Design the arm that joins the inner half of a brace's thigh cuff to the knee hinge, 50 a year. With the origin at mid-knee (x inward along the hinge axis, y rearward, z up), the cuff's rim lies at z 94, radius 85–90, with 2 mm dowel holes at ±24° and 1.8 mm screw pilots at ±49° on radius 87.5, and is arched away behind where x is under 45. A 40 × 52 × 7 mm bearing fills x 67.5 to 74.5, its inner ring 43 mm across; the lower arm's 56 mm cup reaches x 76.3, a 49.8 mm snap ring must pass over the arm's end, and a stop bar at x 67.5 needs M2.5 threads at y ±8 and 5 mm pins, 12 mm deep, at y ±15.5. Nothing may pass x 100, and a stumble puts 67 N on the shin 113 mm below the axis, held by the stop.

The arm is a curved half yoke that narrows to a neck, then a 47 mm disc, which the snap ring clears. It is printed in PLA lying down, so the layers run along the neck, and the stub is milled afterwards to 40.1 mm for a press fit. A 42.5 mm step touches only the bearing's inner ring.

The neck is 17 × 6 mm. At its upper end, 34 mm above the axis, the moment is 67 N × 147 mm = 9.8 N m, or 34 MPa in solid PLA. That is too near the 45 MPa it bears once. A slot of 9.5 × 2.5 mm therefore runs from the yoke's top past the axis, for a bonded steel strip of 9 × 2 mm that takes about three quarters of the moment.

Pin holes are 12.5 mm deep, so a long pin still sits flush. The yoke's rear tip ends where the cuff's arch begins. Small lugs on its edge guide the screws.

CAD program (build123d, mm):

```python
"""Inner upper arm."""

import functools
from math import cos, radians, sin, sqrt
from typing import NamedTuple
from build123d import *

BASE = (Align.CENTER, Align.CENTER, Align.MIN)
INNER = 1
LEAD_IN = 0.5


class Cuff(NamedTuple):
    radius: float
    wall: float
    height: float
    front_window: tuple  # half width and half height of the oval
    rear_window: tuple
    slot_angle: float  # of the strap slots, from the hinge axis
    slot_inset: float  # from a rim to the middle of a slot
    barb: float  # height of the seam keys' barbs: the stiffer cuff has the lower ones

    @property
    def bore(self):
        return self.radius - self.wall

    @property
    def seam_y(self):
        return self.radius - self.wall / 2


class Arm(NamedTuple):
    way: int  # 1 runs up from the knee, -1 down
    length: float  # from the knee axis to the cuff
    radius: float  # outside of the yoke at the cuff
    lean: float  # of the yoke toward the leg, at the neck
    arch: tuple  # the yoke's edge from the neck to the tip, as (half width, distance from the cuff)
    head_d: float
    head_x: float  # the head's face toward the knee
    neck_w: float
    neck_t: float
    blend_r: float
    lug_angle: float  # of the screws, from the hinge axis
    lug_h: float
    dowel_angles: tuple
    clip: float  # from the knee axis to the cable clip

    @property
    def neck(self):
        """From the knee axis to where the head's blends end."""
        return sqrt((self.head_d / 2 + self.blend_r) ** 2 - (self.neck_w / 2 + self.blend_r) ** 2)

    @property
    def clip_x(self):
        """The yoke's outer face at the cable clip."""
        return self.radius - self.lean * (self.length - self.clip) / self.arch[0][1]


class Screw(NamedTuple):
    """An ISO 10642 countersunk screw in a heat-set insert."""
    d: float
    clear: float
    head_d: float
    key: float

    @property
    def insert_d(self):
        return self.d + 1


THIGH = Cuff(radius=90, wall=5, height=150, front_window=(61.5, 52.5), rear_window=(64, 53), slot_angle=39, slot_inset=16, barb=2)
CALF = Cuff(radius=68.5, wall=6, height=120, front_window=(47.5, 40), rear_window=(50, 40.5), slot_angle=40, slot_inset=15, barb=1.2)
RELIEF_W = 90
BEARING_BORE = 40
BEARING_W = 7
ARM_T, YOKE_SPAN, ARCH_BEVEL, TIP_LAND = 5, 144, 0.6, 2.5
CUP_X, CUP_T, HINGE_GAP = 62.5, 13.8, 5.2
UPPER = Arm(way=1, length=94, radius=THIGH.radius, lean=2, head_d=47, head_x=CUP_X + CUP_T + HINGE_GAP, neck_w=17, neck_t=6, blend_r=8,
            lug_angle=49, lug_h=8, dowel_angles=(-24, 24), clip=64,
            arch=((8.5, 60), (11.5, 49), (17.5, 39), (27.5, 29), (40, 20), (60, 10.5), (75, 4.5), (87, 1.2)))
LOWER = Arm(way=-1, length=113, radius=CALF.radius - 1, lean=0, head_d=56, head_x=CUP_X, neck_w=20, neck_t=5, blend_r=12,
            lug_angle=57, lug_h=6.2, dowel_angles=(-24, 0, 24), clip=84,
            arch=((10, 72), (13, 55), (17, 45), (22.5, 35), (30, 25), (39, 16), (48, 9.5), (56, 5.5), (66, 2)))
LUG_D, LUG_SPOT_D = 4.6, 6.5
RIB_W, RIB_H, RIB_INSET = 0.8, 0.4, 0.9  # three fine ribs across each neck
DOWEL_D, DOWEL_L, GLUE_GAP = 2, 16, 0.1  # ISO 2338
STAY_W, STAY_T, STAY_L, STAY_ROOM = 9, 2, 108, 0.5  # the strip that takes the stops' moment through an upper neck
STAY_X, STAY_LEAN, STAY_SINK = 87.2, 2.6, 1  # its slot's mouth in the yoke's top, its lean in degrees, and its end below the mouth
PRESS = 0.1  # interference of both bearing seats
CUP_FLOOR = 2.6
STUB_STEP_D = 42.5
RETAINER_T = 2
RETAINER_SCREW_R = 8
RUNNING_GAP = 0.4
BEARING_X = CUP_X + CUP_FLOOR + RUNNING_GAP + RETAINER_T
STOP_PIN_D = 5
STOP_PIN_L = 14
STOP_PIN_R = 15.5
STOP_PIN_ROOM = 0.5  # under each pin, so that the longest that ISO 2338 allows still goes in flush with the bar
STOP_PIN_DEPTH = STOP_PIN_L - RETAINER_T + STOP_PIN_ROOM
M2_5 = Screw(d=2.5, clear=2.9, head_d=5.6, key=1.5)
INSERT_HOLE_L = 7
TAPPING_CLEAR = 2.5


def polar(radius, angle):
    return radius * cos(radians(angle)), radius * sin(radians(angle))


def level(z, way):
    """A horizontal plane that faces up (1) or down (-1)."""
    return Plane(origin=(0, 0, z), x_dir=(1, 0, 0), z_dir=(0, 0, way))


def dowel_places(arm, side):
    return [(side * x, y) for x, y in (polar(arm.radius - ARM_T / 2, angle) for angle in arm.dowel_angles)]


def lug_places(arm, side):
    """A screw toward each seam; the inner lower arm has the rear one only."""
    angles = (arm.lug_angle,) if arm is LOWER and side == INNER else (-arm.lug_angle, arm.lug_angle)
    return [(side * x, y) for x, y in (polar(arm.radius - ARM_T / 2, angle) for angle in angles)]


RETAINER_SCREWS, STOP_PINS = ([(-r, 0), (r, 0)] for r in (RETAINER_SCREW_R, STOP_PIN_R))  # as (y, z)
STAY_MOUTH = Pos(STAY_X, 0, UPPER.length) * Rot(Y=STAY_LEAN) * Plane.YZ.location  # in the inner arm; the stay runs along -y


def arm_body(arm):
    """Half a yoke, its cranked neck and a flat head, on the inner side."""
    cuff_z, waist_z, neck_z = (arm.way * z for z in (arm.length, arm.length - arm.arch[0][1], arm.neck))
    waist_r, waist_w = arm.radius - arm.lean, 2 * arm.arch[0][0]
    with BuildPart() as body:
        # Yoke: a slightly conical wall, trimmed to the arch
        with BuildSketch(Plane.XZ.rotated((0, 0, -YOKE_SPAN / 2))):
            with BuildLine():
                Polyline((arm.radius - ARM_T, cuff_z), (arm.radius, cuff_z), (waist_r, waist_z), (waist_r - arm.neck_t, waist_z), close=True)
            make_face()
        revolve(axis=Axis.Z, revolution_arc=YOKE_SPAN)
        with BuildSketch(Plane.YZ):
            with BuildLine():
                arch = Spline(*[(y, cuff_z - arm.way * drop) for y, drop in arm.arch])
                Polyline(arch @ 1, (arm.arch[-1][0], cuff_z), (0, cuff_z))
                Line(arch @ 0, (0, waist_z))
                mirror(about=Plane.YZ)
            make_face()
        extrude(amount=arm.radius + 1, mode=Mode.INTERSECT)
        waist = body.faces().sort_by(Axis.Z)[0 if arm is UPPER else -1]
        skin_side = body.edges().filter_by(GeomType.BSPLINE).sort_by(SortBy.LENGTH)[-4:-2]
        chamfer(skin_side, ARCH_BEVEL)  # a nozzle can't lay the sharp edge

        # Neck: two shallow facets lead from the curved yoke to the flat head, without a step
        sections, crank = [waist], arm.head_x + ARM_T - waist_r
        for along, share in ((1 / 2, 1 / 3), (1, 1)):
            middle = (waist_r - arm.neck_t / 2 + crank * share, 0, waist_z + (neck_z - waist_z) * along)
            sections.append(Face.make_rect(arm.neck_t, waist_w + (arm.neck_w - waist_w) * along, Plane(origin=middle)))
        loft(sections, ruled=True)
        with Locations(*[section.center() for section in sections]):  # a fine rib across both broad faces at each joint of the facets
            Box(arm.neck_t + 2 * RIB_H, waist_w - 2 * RIB_INSET, RIB_W)

        # Head, blended into the neck
        touch = Vector(arm.neck_w / 2 + arm.blend_r, neck_z).normalized() * (arm.head_d / 2)
        with BuildSketch(Plane.YZ.offset(arm.head_x)):
            with BuildLine():
                RadiusArc(touch, (arm.neck_w / 2, neck_z), arm.way * arm.blend_r)
                mirror(about=Plane.YZ)
                Line((arm.neck_w / 2, neck_z), (-arm.neck_w / 2, neck_z))
                ThreePointArc(touch, (0, -arm.way * arm.head_d / 2), (-touch.X, touch.Y))
            make_face()
        extrude(amount=ARM_T)
    return body.part


@functools.cache
def upper_arm():
    blank, step, seat_r = arm_body(UPPER), BEARING_X + BEARING_W, (BEARING_BORE + PRESS) / 2
    with BuildPart() as arm:
        add(blank)
        # Stub for the 6808's inner ring, with a step that touches that ring only
        with BuildSketch():
            with BuildLine():
                Polyline((BEARING_X, 0), (BEARING_X, seat_r - LEAD_IN), (BEARING_X + LEAD_IN, seat_r), (step, seat_r), (step, STUB_STEP_D / 2),
                         (UPPER.head_x, STUB_STEP_D / 2), (UPPER.head_x, 0), close=True)
            make_face()
        revolve(axis=Axis.X)
        # The neck keeps its thickness as far as the step
        with Locations((UPPER.head_x, 0, 0)):
            Box(UPPER.neck_t - ARM_T, UPPER.neck_w, UPPER.neck, align=(Align.MAX, Align.CENTER, Align.MIN))
        # Holes for the retainer's inserts and pins, and the stay's slot from the yoke's top down into the disc
        with Locations(Plane.YZ.offset(BEARING_X)):
            with Locations(*RETAINER_SCREWS):
                Hole(M2_5.insert_d / 2, INSERT_HOLE_L)
            with Locations(*STOP_PINS):
                Hole((STOP_PIN_D + GLUE_GAP) / 2, STOP_PIN_DEPTH)
        with Locations(STAY_MOUTH):
            Box(STAY_W + STAY_ROOM, 2 * (STAY_SINK + STAY_L), STAY_T + STAY_ROOM, mode=Mode.SUBTRACT)
        # The yoke's rear tip ends where the cuff's arch begins
        with BuildSketch(Plane.XZ.shift_origin((RELIEF_W / 2, 0, UPPER.length))):
            Polygon((0, 0), (-RELIEF_W / 2, 0), (-RELIEF_W / 2, -UPPER.lug_h), (UPPER.lug_h - TIP_LAND, -UPPER.lug_h), (0, -TIP_LAND), align=None)
        extrude(amount=-UPPER.radius, mode=Mode.SUBTRACT)
    return arm.part


blank = upper_arm()
arm = UPPER
side = INNER

with BuildPart() as part:
    add(blank)
    with Locations(level(arm.way * arm.length, -arm.way)):
        with Locations(*[(x, -arm.way * y) for x, y in lug_places(arm, side)]):
            Cylinder(LUG_D / 2, arm.lug_h, align=BASE)
            Hole(TAPPING_CLEAR / 2, arm.lug_h + 1)
            with Locations((0, 0, arm.lug_h)):
                Cylinder(LUG_SPOT_D / 2, ARM_T, align=BASE, mode=Mode.SUBTRACT)
        with Locations(*dowel_places(arm, side)):
            Hole((DOWEL_D + GLUE_GAP) / 2, DOWEL_L / 2 + 1)

result = part.part
```
